Nine wires cross a small terminal box beside a motor rotor 36 mm in diameter, and this piece must keep them off the rotor, close the box's underside and support the rubber grommet where they leave. Measured from the motor axis and from the rim plane under the box, the box's inner walls are 26 mm out and 22 mm apart, with 18 mm of height; a circuit board 1.6 mm thick reaches in as a tab 19 mm wide, 24.5 mm out, its underside at 1.2 mm, and carries a socket 8 mm wide and 4.25 mm high, 4.5 mm off the box's centre line, on the side away from the grommet. The grommet sits 22.8 mm out in one side wall and is about 2.8 mm wide; the cover that forms the box slips over it by a notch, whose mouth, from 2.8 mm down, flares to 4.1 mm at the rim and has to be filled; the holder goes on sideways, over the socket, before the box closes, at 20,000 a year and up to 90 °C.

It has to insulate, stand 90 °C and combine several thin walls, so it is moulded in PA6-GF30.

The form is an open tray that lines the box with 0.1 mm of play. Its 1.2 mm floor fills the height under the board's tab, so the tab rests on it and can be bonded there. Further in, the floor is cut away up to 22.6 mm from the axis, which leaves the board and its solder joints free.

Toward the rotor stands a curved wall, 18.6 mm from the axis and 1.2 mm thick at its foot, which the draft thins to 0.8 mm at the top. It clears the rotor by at least 0.6 mm. An opening 8.6 mm wide in that wall lets the socket pass as the holder slides on.

The side wall has a slot for the grommet, open at the top, so the grommet drops in with its wires already through it. Below the slot a tongue fills the mouth of the cover's notch, with 0.1 mm of play on each side. All walls are drafted to leave an open-and-shut mould without slides.

The model, in OpenSCAD:

```openscad
// Lead holder. Slides onto the board's tab. It closes the terminal box below, seats the grommet and walls the wires off from the rotor.

$fn = 192;

COVER_WALL = 1.5;
COVER_DRAFT = 1;
BOX_X = 27.5;
BOX_W = 25;
BOX_CORNER = 2.5;
WIRE_X = 22.8;
NOTCH_W = 2.8;
NOTCH_L = 17.4;
NOTCH_DRAFT = 0.6;
NOTCH_FLARE = 0.5;
// the lead holder is the box's floor and lining
HOLDER_PLAY = 0.1;
HOLDER_WALL = 1.3;
HOLDER_FLOOR = 1.2;
HOLDER_BLEND = 0.5;
// its wall toward the rotor; its floor's inner edge; room to pass the socket
GUARD_R = 18.6;
SOLDER_R = 22.6;
GATE_PLAY = 0.3;
WELL_INSET = COVER_WALL + HOLDER_PLAY + HOLDER_WALL;
BOARD_T = 1.6;
SOCKET_X = 21;
SOCKET_Y = -4.5;
SOCKET_L = 8;
SOCKET_H = 4.25;
BOARD_TOP = HOLDER_FLOOR + BOARD_T;
eps = 0.01;

function lean(height, draft) = height * tan(draft);

function arc(centre, r, from, to, steps = $fn / 4) =
    [for (i = [0:steps]) let (a = from + (to - from) * i / steps) centre + r * [cos(a), sin(a)]];

// Extrudes an outline seen along y inward from the box's outer face.
module from_box_side(depth) {
    translate([0, BOX_W / 2, 0]) rotate([90, 0, 0]) linear_extrude(depth) children();
}

// The leads' notch, seen along y: with a negative slope it widens away from the board.
module notch_outline(grow = 0, start = 0, end = NOTCH_L, slope = NOTCH_DRAFT) {
    foot = NOTCH_W / 2 + grow + lean(NOTCH_L - start, slope);
    top = NOTCH_W / 2 + grow + lean(NOTCH_L - end, slope);
    polygon([[WIRE_X - foot, start], [WIRE_X + foot, start], [WIRE_X + top, end], [WIRE_X - top, end]]);
}

// The flared mouth that leads the cover's notch onto the grommet, seen along y.
module notch_mouth(grow = 0) {
    top = NOTCH_W / 2 + grow + lean(NOTCH_L - BOARD_TOP, NOTCH_DRAFT);
    polygon([
        [WIRE_X - top - NOTCH_FLARE, 0], [WIRE_X + top + NOTCH_FLARE, 0],
        [WIRE_X + top, BOARD_TOP], [WIRE_X - top, BOARD_TOP]
    ]);
}

// The holder's rounded outline, set in from its outside and then shrunk by the draft.
function holder_outline(inset, shrink) =
    let (
        edge = COVER_WALL + HOLDER_PLAY + inset,
        blend = inset > 0 ? HOLDER_BLEND : BOX_CORNER - edge,
        guard = GUARD_R + inset,
        r = blend - shrink,
        x = BOX_X - edge - blend,
        y = BOX_W / 2 - edge - blend,
        tip_x = sqrt(pow(guard + blend, 2) - y * y),
        a = atan2(y, tip_x),
        wall = arc([0, 0], guard + shrink, a, -a)
    )
    concat(
        arc([x, -y], r, -90, 0),
        arc([x, y], r, 0, 90),
        arc([tip_x, y], r, 90, 180 + a),
        [for (i = [1:len(wall) - 2]) wall[i]],
        arc([tip_x, -y], r, 180 - a, 270)
    );

// The room between the rotor and the box's walls as a drafted solid, set in from the holder's outside.
module holder_body(inset, start, slope, end = NOTCH_L) {
    foot = holder_outline(inset, 0);
    top = holder_outline(inset, lean(end - start, slope));
    n = len(foot);
    polyhedron(
        points = concat(
            [for (p = foot) [p[0], p[1], start]],
            [for (p = top) [p[0], p[1], end]]
        ),
        faces = concat(
            [[for (i = [0:n - 1]) i]],
            [[for (i = [0:n - 1]) 2 * n - 1 - i]],
            [for (i = [0:n - 1]) [i, n + i, n + (i + 1) % n]],
            [for (i = [0:n - 1]) [i, n + (i + 1) % n, (i + 1) % n]]
        ),
        convexity = 4
    );
}

// What the holder leaves free round the board and under its solder joints.
module board_room() {
    top = BOARD_TOP + HOLDER_PLAY;
    translate([0, 0, -eps])
        cylinder(h = top + eps, r1 = SOLDER_R + lean(eps, COVER_DRAFT), r2 = SOLDER_R - lean(top, COVER_DRAFT));
}

// The opening in the holder's wall that passes the sensor socket.
module socket_gate() {
    height = SOCKET_H + GATE_PLAY;
    width = SOCKET_L + 2 * GATE_PLAY;
    taper = 2 * lean(height, COVER_DRAFT);
    translate([SOCKET_X - SOCKET_L / 2, SOCKET_Y, BOARD_TOP])
        linear_extrude(height, scale = [1 - taper / SOCKET_L, 1 - taper / width])
            square([SOCKET_L, width], center = true);
}

module holder() {
    difference() {
        union() {
            holder_body(0, 0, COVER_DRAFT);
            from_box_side(WELL_INSET - HOLDER_WALL / 2) notch_mouth(-HOLDER_PLAY);
        }
        holder_body(HOLDER_WALL, HOLDER_FLOOR, -NOTCH_DRAFT, NOTCH_L + eps);
        board_room();
        socket_gate();
        from_box_side(WELL_INSET + HOLDER_BLEND)
            notch_outline(0, BOARD_TOP, NOTCH_L + eps, -NOTCH_DRAFT);
    }
}

holder();
```
